Each gauge has two of these pivots, one at either end of a link that pulls with about 0.1 N, so 40,000 are made a year. Taking the face of the carrying part as datum, the pivot is fixed for good in a 1.5 mm hole through 1.0 mm of metal (brass at one end, stainless steel at the other), and on the other side it holds a link 1.0 mm thick with a 2.0 mm hole, which must turn freely with about 0.05 mm of play on the diameter. The link's eye is 4.6 mm across, 3 mm is free in front of the carrying face and 1.5 mm behind the carrying part, and the joint lies in glycol.

Staking could easily clamp the link, so the rivet has a shoulder that takes the blow. The shoulder is 1.95 mm in diameter and 1.4 mm long, which leaves the 1.0 mm link 0.4 mm of end play whatever force the riveter uses.

Cold heading suits these numbers and wastes no metal: the tail is extruded and the head upset from wire. Brass C260 is ductile enough for both, and for staking afterwards. The 1.4 mm tail passes the 1.5 mm hole and is spread behind it to 2.3 mm. The head is 3.4 mm across and 0.8 mm high, so it overlaps the link's hole by 0.7 mm all round and stays inside the eye's outline. With one metal thickness at both ends, a single rivet serves both joints.

CAD program (build123d, mm):

```python
"""Link rivet. As staked."""

from build123d import *

SECTOR_T = 1
STAKE_H = 0.6
STAKE_PLAY = 0.1
LINK_T = 1
LINK_HOLE = 2
RIVET_HEAD_D, RIVET_HEAD_H, RIVET_PLAY, RIVET_END_PLAY = 3.4, 0.8, 0.05, 0.4
RIVET_HOLE, RIVET_STAKE_D = 1.5, 2.3


def outline(corners):
    """A face from corners (x, y) and rounded corners (x, y, radius)."""
    with BuildSketch(mode=Mode.PRIVATE) as sketch:
        with BuildLine():
            Polyline([corner[:2] for corner in corners], close=True)
        make_face()
        for corner in corners:
            if len(corner) == 3:
                fillet(sketch.vertices().sort_by_distance(corner[:2])[0], corner[2])
    return sketch.sketch


def turned(corners):
    """A body of revolution about z from a half section (r, z)."""
    with BuildPart(mode=Mode.PRIVATE) as body:
        with BuildSketch(Plane.XZ):
            add(outline(corners))
        revolve(axis=Axis.Z)
    return body.part


def rivet_head():
    """Shoulder and head, from the face that the shoulder stands on."""
    shoulder_r, shoulder_h = (LINK_HOLE - RIVET_PLAY) / 2, LINK_T + RIVET_END_PLAY
    return [(shoulder_r, 0), (shoulder_r, shoulder_h), (RIVET_HEAD_D / 2, shoulder_h),
            (RIVET_HEAD_D / 2, shoulder_h + RIVET_HEAD_H, 0.3), (0, shoulder_h + RIVET_HEAD_H)]


tenon_r, foot = (RIVET_HOLE - STAKE_PLAY) / 2, -SECTOR_T - STAKE_H
with BuildPart() as rivet:
    add(turned([(0, foot), (RIVET_STAKE_D / 2, foot, STAKE_H / 2), (RIVET_STAKE_D / 2, -SECTOR_T), (tenon_r, -SECTOR_T), (tenon_r, 0),
                *rivet_head()]))

result = rivet.part
```
